- Job: seal a disposable polypropylene culture tube and let it breathe through a filter; 2,000,000 a year.
- Datum: the tube's rim, Ø29.4 outside, which is also the stop. The finished product ends 2 mm above it.
- Neck thread: Ø31.1, round, 0.85 deep, pitch 2.5, two starts, from 1 to 8.5 mm below the rim.
- Mouth: Ø27.9 at the rim, Ø27.4 at 1 mm down, Ø27.34 at 4.4 mm down, smooth.
- A scale mark 10.6 mm below the rim must stay visible.
- Filter: a bought disc, Ø15 × 0.2 mm, with a polyethylene backing. Tight joint 1 mm wide or more, without glue.
- Users set the open vent area with ordinary bench supplies, from 0.15 mm² or less to 5 mm² or more.
- Hold 0.15 bar of water; close with 0.7 N m at most.
- Spun at up to 15,500 g; 0 to 37 °C; ethanol wipes; sterilised by radiation.
- Neighbouring tubes stand at 36 mm pitch.

High-density polyethylene is softer than the tube, so a moulded lip can seal without a liner, and it welds to the filter's backing. The cap is injection moulded, with a round inside so that a single threaded core unscrews.

The lip is 5 mm long, with a Ø27.64 land that squeezes 0.3 mm into the bore. Its root lies 0.25 mm inside the land, which is an undercut. The inner face leans 0.07 mm per mm and the relief only 0.064, so the withdrawing core frees room for the lip to bend and strip.

Five holes, 0.4 to 2.0 mm, give 0.126 to 6.1 mm². They sit on a Ø8 circle in a flat top, at least 2.9 mm apart for tape. A 0.4 mm room beneath lets any hole use the whole free filter face, and a central pad backs the disc. The weld land gives a 1.2 mm band inside a centring collar.

At Ø34.5 the cap clears centred neighbours by 1.5 mm. Its 60 ribs open toward the top, along the mould's pull.

The model, in CadQuery:

```python
"""Cap. Its open end lies at z = 0 and its top at z = 12; the tube's rim, the brief's datum, stops at z = 10."""

from math import cos, pi, radians, sin, sqrt, tan
import cadquery as cq

LENGTH = 115  # with the cap
BARREL_D = 29.3  # under the thread, where the barrel is widest
DRAFT = 0.5  # of barrel and cap; the barrel narrows toward the cone
CONE_L, CONE_ANGLE = 15, 35  # the conical face, to which the rounded tip adds 1 of length; degrees a side
TIP_R = 2.5
SEAM_DROP = 1.8
CONE_WALL, BARREL_WALL = 1.2, 1.1
MOUTH_D = 27.4  # the bore's draft runs on to the rim
MOUTH_LEAD = 1
DIMPLE_D, DIMPLE_H = 2.2, 0.3  # sinks the gate's stub, in the tube's tip and in the cap's top
THREAD_D = 31.1
THREAD_LEAD_IN = 1.5
CAP_D, CAP_H = 34.5, 12
CAP_EDGE_R, RIM_R = 1.2, 0.3
BAND_H = 1.1
RIBS, RIB_H = 60, 0.25
FLUTE_W, RIB_FLANK = 0.85, 0.2  # floor between two ribs, and the slope each side of it
TOP_T = 2
SKIRT_FLARE = 0.4  # centres the cap on the neck
VENTS = [2, 1.5, 1, 0.6, 0.4]
VENT_CIRCLE_D = 8
ROOT_R, SKIRT_ROOT_R = 0.3, 0.7  # inside corners
LIP_H, LIP_ROOT_T, LIP_END_T = 5, 0.9, 0.5
LIP_NOSE, NOSE_L = 0.3, 0.6  # its lead-in, a side and along it
LAND_W = 0.5
LIP_RELIEF = 0.25  # the root lies so far inside the land, clear of the mouth
SQUEEZE = 0.3  # the land is so much larger than the bore, on the diameter
MEMBRANE_D = 15
WELD_W = 1.2
AIR_GAP = 0.4
COLLAR_H, COLLAR_T, COLLAR_PLAY = 1.6, 0.9, 0.15
PAD_D = 3
CAP_Z = LENGTH - CAP_H
CEILING = CAP_H - TOP_T
SEAT_Z = CEILING - AIR_GAP
TUBE_L = LENGTH - TOP_T
SEAM_Z = CAP_Z - SEAM_DROP
SLOPE = tan(radians(CONE_ANGLE))
SHOULDER_Z = CONE_L + TIP_R * (1 - sin(radians(CONE_ANGLE)))
SHOULDER_D = BARREL_D - 2 * (SEAM_Z - SHOULDER_Z) * tan(radians(DRAFT))
TIP_D = SHOULDER_D - 2 * SHOULDER_Z * SLOPE
FLOOR_Z = DIMPLE_H + CONE_WALL
FLOOR_D = TIP_D + 2 * FLOOR_Z * SLOPE - 2 * CONE_WALL * sqrt(1 + SLOPE**2)
BORE_D = SHOULDER_D - 2 * BARREL_WALL
BORE_Z = FLOOR_Z + (BORE_D - FLOOR_D) / 2 / SLOPE
MOUTH_Z = TUBE_L - MOUTH_LEAD
LAND_DEPTH = LIP_H - NOSE_L
LAND_D = MOUTH_D - (MOUTH_D - BORE_D) * (LAND_DEPTH - MOUTH_LEAD) / (MOUTH_Z - BORE_Z) + SQUEEZE


def round_corner(sketch, r, z, radius):
    return sketch.vertices(cq.selectors.NearestToPointSelector((r, z, 0))).fillet(radius).reset()


def flute_outline(grow):
    """The flute's cross-section, with every side moved out by grow."""
    flank = RIB_FLANK / RIB_H
    floor, outside = CAP_D / 2 - RIB_H - grow, CAP_D / 2 + RIB_H + grow
    half = FLUTE_W / 2 + grow * (sqrt(1 + flank**2) - flank)
    wide = half + (outside - floor) * flank
    return [(floor, -half), (outside, -wide), (outside, wide), (floor, half)]


def make_flute():
    """The hollow between two grip ribs; it opens toward the cap's top."""
    height = CAP_H - BAND_H
    return (
        cq.Workplane("XY", origin=(0, 0, BAND_H))
        .polyline(flute_outline(0)).close()
        .workplane(offset=height, origin=(0, 0, BAND_H))
        .polyline(flute_outline(height * tan(radians(DRAFT)))).close()
        .loft()
        .val()
    )


rim, top, bore = CAP_D / 2, CAP_D / 2 - CAP_H * tan(radians(DRAFT)), THREAD_D / 2
land, root, end = LAND_D / 2, LAND_D / 2 - LIP_RELIEF, LAND_D / 2 - LIP_NOSE
pocket, seat = MEMBRANE_D / 2 + COLLAR_PLAY, MEMBRANE_D / 2 - WELD_W

# All of the inside is round about the axis, so that one core can unscrew from it
outline = [
    # Top, with the gate's dimple, and skirt
    (0, CAP_H - DIMPLE_H),
    (DIMPLE_D / 2 - DIMPLE_H, CAP_H - DIMPLE_H),
    (DIMPLE_D / 2, CAP_H),
    (top, CAP_H),
    (rim, 0),
    (bore + SKIRT_FLARE, 0),
    (bore, THREAD_LEAD_IN),
    (bore, CEILING),
    # Sealing lip: nose, land and relieved root
    (root, CEILING),
    (land, CEILING - LAND_DEPTH + LAND_W),
    (land, CEILING - LAND_DEPTH),
    (end, CEILING - LIP_H),
    (end - LIP_END_T, CEILING - LIP_H),
    (root - LIP_ROOT_T, CEILING),
    # Weld land and the collar round the membrane
    (pocket + COLLAR_T, CEILING),
    (pocket + COLLAR_T - 0.1, CEILING - COLLAR_H),
    (pocket + 0.1, CEILING - COLLAR_H),
    (pocket, SEAT_Z),
    (seat, SEAT_Z),
    (seat - 0.1, CEILING),
    # Pad that backs the membrane's middle
    (PAD_D / 2 + 0.1, CEILING),
    (PAD_D / 2, SEAT_Z),
    (0, SEAT_Z),
]
section = cq.Sketch().polygon(outline + outline[:1])
section = round_corner(section, top, CAP_H, CAP_EDGE_R)
section = round_corner(section, rim, 0, RIM_R)
roots = PAD_D / 2 + 0.1, seat - 0.1, pocket + COLLAR_T, root - LIP_ROOT_T, root
for r in roots:
    section = round_corner(section, r, CEILING, ROOT_R)
section = round_corner(section, bore, CEILING, SKIRT_ROOT_R)
cap = cq.Workplane("XZ").placeSketch(section).revolve(360, (0, 0, 0), (0, 1, 0))

# Grip ribs
flute = make_flute()
flutes = (
    cq.Workplane("XY")
    .polarArray(0, 180 / RIBS, 360, RIBS)
    .eachpoint(lambda loc: flute.moved(loc))
)
cap = cap.cut(flutes)

# Vents
vents = cq.Workplane("XY", origin=(0, 0, CAP_H))
for i, d in enumerate(VENTS):
    angle = 2 * pi * i / len(VENTS)
    vents = vents.moveTo(VENT_CIRCLE_D / 2 * cos(angle), VENT_CIRCLE_D / 2 * sin(angle)).circle(d / 2)
cap = cap.cut(vents.extrude(-TOP_T))

result = cap
```
